Design the core of a small robot's driven wheel; 200 are needed a year. Measure along the axle from the tyre's middle, positive away from the robot. The rubber tyre is 100 mm across and 24 wide, with a 70 mm bore, and is cured onto this part. The wheel turns on a fixed 8 mm axle in two 8 x 16 x 5 mm ball bearings, which start at -30 and at +2, with a 10.5 mm spacer tube between their inner rings. A toothed pulley bolts on at +6. It has a 30 mm hub, a 16 mm bore and three 3.4 mm holes on a 23 mm circle. The wheel carries up to 60 N and is driven through the pulley with up to 1.9 N m, indoors.

Bearing seats, tyre seat and pulley face must run true to each other, so the rim is turned from 6061-T6 bar, from both ends, and then drilled.

The bearings lie 32 mm apart but the tyre is only 24 wide. A 22 mm neck therefore reaches inward to the far bearing, and the rest is a disc 18 mm thick. Both seats are 15.99 mm, a light press on the outer rings, with a 14 mm bore between them that clears the spacer.

The outer bearing stands 1 mm proud of the face. The pulley's 16 mm bore slips over it and is centred without a spigot of its own. Three M3 threads, 8 mm deep, take the drive: 1.9 N m at 11.5 mm is 55 N a screw.

Six 15 mm holes lighten the disc and leave 5 mm under the tyre. The tyre seat runs on past the disc as a lip, so the rubber is backed over its full width.

The model, in FreeCAD:

```python
"""Drive rim. Z runs along the axle, away from the robot; the tyre's middle lies at Z = 149."""

import math
import FreeCAD as App
import Part
from FreeCAD import Vector


def polar(r, angle):
    return (r * math.cos(math.radians(angle)), r * math.sin(math.radians(angle)))


def circle_of(r, count, start=0):
    return [polar(r, start + 360 * k / count) for k in range(count)]


PRESS = 0.01
OUTER_PLATE = (175, 179)
TYRE_OUT, TYRE_WIDE, RIM_R, RIM_HOLES, PULLEY_SCREWS = 149, 24, 35, circle_of(22.5, 6, 30), circle_of(11.5, 3)
HUB_OUT, WHEEL_BEARINGS, WHEEL_SEAT = (119, 155), (119, 151), 16 - PRESS


def rounds(d, start, end, at=(0, 0)):
    return Part.makeCylinder(d / 2, end - start, Vector(*at, start))


def holes(shape, d, start, end, at=((0, 0),)):
    for p in at:
        shape = shape.cut(rounds(d, start, end, p))
    return shape


def cones(d0, d1, start, end):
    return Part.makeCone(d0 / 2, d1 / 2, end - start, Vector(0, 0, start))


def wheel_bore(shape, inner_face):
    """Seats for two 688 bearings."""
    shape = holes(shape, 14, inner_face, OUTER_PLATE[0])
    shape = holes(shape, WHEEL_SEAT, inner_face, WHEEL_BEARINGS[0] + 5)
    shape = holes(shape, WHEEL_SEAT, WHEEL_BEARINGS[1], WHEEL_BEARINGS[1] + 5)
    shape = shape.cut(cones(16.6, WHEEL_SEAT, inner_face, inner_face + 0.3))
    return shape.cut(cones(WHEEL_SEAT, 16.6, HUB_OUT[1] - 0.3, HUB_OUT[1]))


inner, outer = TYRE_OUT - TYRE_WIDE / 2, TYRE_OUT + TYRE_WIDE / 2
p = rounds(2 * RIM_R, inner, outer)
p = p.cut(cones(2 * (RIM_R - 4), 2 * (RIM_R - 3), HUB_OUT[1], outer))
p = p.fuse(rounds(22, HUB_OUT[0], inner)).removeSplitter()
p = wheel_bore(p, HUB_OUT[0])
p = holes(p, 15, inner, outer, RIM_HOLES)
p = holes(p, 3, HUB_OUT[1] - 8, HUB_OUT[1], PULLEY_SCREWS)

result = p.removeSplitter()
Part.show(result)
```
